A coloured ring separates the metal body of a small gripper from its plastic covers. Measure from the body's shoulder, on which the ring lies, z upward.

1. It goes down over the body's head, 43.8 x 19.2 mm with 1.4 mm corners.
2. Its outside continues the body's outline: 47 x 22 mm, with the narrow sides arched by 0.9 mm.
3. The covers stand on it at z 3 mm and hold it down.
4. In the middle of each long side, a cover has a moulding vestige of up to 0.5 mm on the inner edge of its lower rim. The cover must still sit flat, and the place must not show.
5. It closes the upper end of a switch slot in each narrow side. The slot is 6.5 mm wide inside and ends 4.5 mm below the surface.
6. It carries no working load, at 5 to 60 °C. We need 10,000 a year.

With no load beyond the covers' seat, this is a plain polyamide moulding from a two-plate mould, coloured right through so that scratches don't show.

The opening is 44.0 x 19.4 mm, 0.1 mm clear of the head all round, which leaves walls of 1.3 mm on the long sides. Two tongues, 6 mm wide and 1.3 mm thick, reach into the switch slots and stop 0.2 mm short of their floors, so they close the slots without jamming.

For the covers' vestiges I put a pocket in the top face at the middle of each long side, 5 mm long and 0.6 mm deep. That leaves 0.1 mm over a 0.5 mm vestige. A lip 0.4 mm wide remains outside the pocket and hides it, and the pocket's sloping wall guides the vestige down as the cover slides in.

CAD program (CadQuery, mm):

```python
"""Band. Lies on the housing's shoulder; its tongues shut the ends of the switch slots, and its pockets take the vestiges of the covers' gates."""

import cadquery as cq

WIDTH, THICK = 47.0, 22.0
ARCH = 0.9  # rise of the narrow faces
CORNER_R = 0.3
BAND_H = 3.0
SWITCH_W = 6.5
SWITCH_LIP, SWITCH_DEEP = 1.1, 4.5
HEAD_W = 43.8
HEAD_T = 19.2
HEAD_R = 1.4
WALL = 1.3
FIT = 0.1
TONGUE_W = SWITCH_W - 0.5
MOULD_R = 0.35  # inside corners of the mouldings
GATE_POCKET_W, GATE_POCKET_DEEP = 5.0, 0.6  # in the band, under each cover's gate
GATE_LIP, GATE_RAMP = 0.4, 25  # the lip hides the pocket, and the vestige slides down the ramp behind it


def body(height, corner=CORNER_R):
    """Flat broad faces and arched narrow ones."""
    x, y = WIDTH / 2 - ARCH, THICK / 2
    return (
        cq.Workplane("XY")
        .moveTo(x, -y)
        .threePointArc((WIDTH / 2, 0), (x, y))
        .lineTo(-x, y)
        .threePointArc((-WIDTH / 2, 0), (-x, -y))
        .close()
        .extrude(height)
        .edges("|Z")
        .fillet(corner)
    )


def gate_pockets():
    """One in the middle of each long side, on the inner edge of the band's top face."""
    y = HEAD_T / 2 + FIT
    outline = (
        cq.Sketch()
        .push([(0, -y), (0, y)])
        .rect(GATE_POCKET_W, 2 * (WALL - GATE_LIP))
        .reset()
        .vertices()
        .fillet(2 * MOULD_R)
    )
    return (
        cq.Workplane("XY", origin=(0, 0, BAND_H))
        .placeSketch(outline)
        .extrude(-GATE_POCKET_DEEP, taper=GATE_RAMP)
    )


opening = (
    cq.Workplane("XY")
    .rect(HEAD_W + 2 * FIT, HEAD_T + 2 * FIT)
    .extrude(BAND_H)
    .edges("|Z")
    .fillet(HEAD_R + FIT)
)

tongue_l = SWITCH_DEEP - SWITCH_LIP
tongue_x = WIDTH / 2 - SWITCH_DEEP + 2 * FIT + tongue_l / 2
tongues = (
    cq.Workplane("XY")
    .pushPoints([(-tongue_x, 0), (tongue_x, 0)])
    .rect(tongue_l, TONGUE_W)
    .extrude(WALL)
    .edges("|Z")
    .fillet(2 * CORNER_R)
)

result = body(BAND_H).cut(opening).union(tongues).cut(gate_pockets())
```
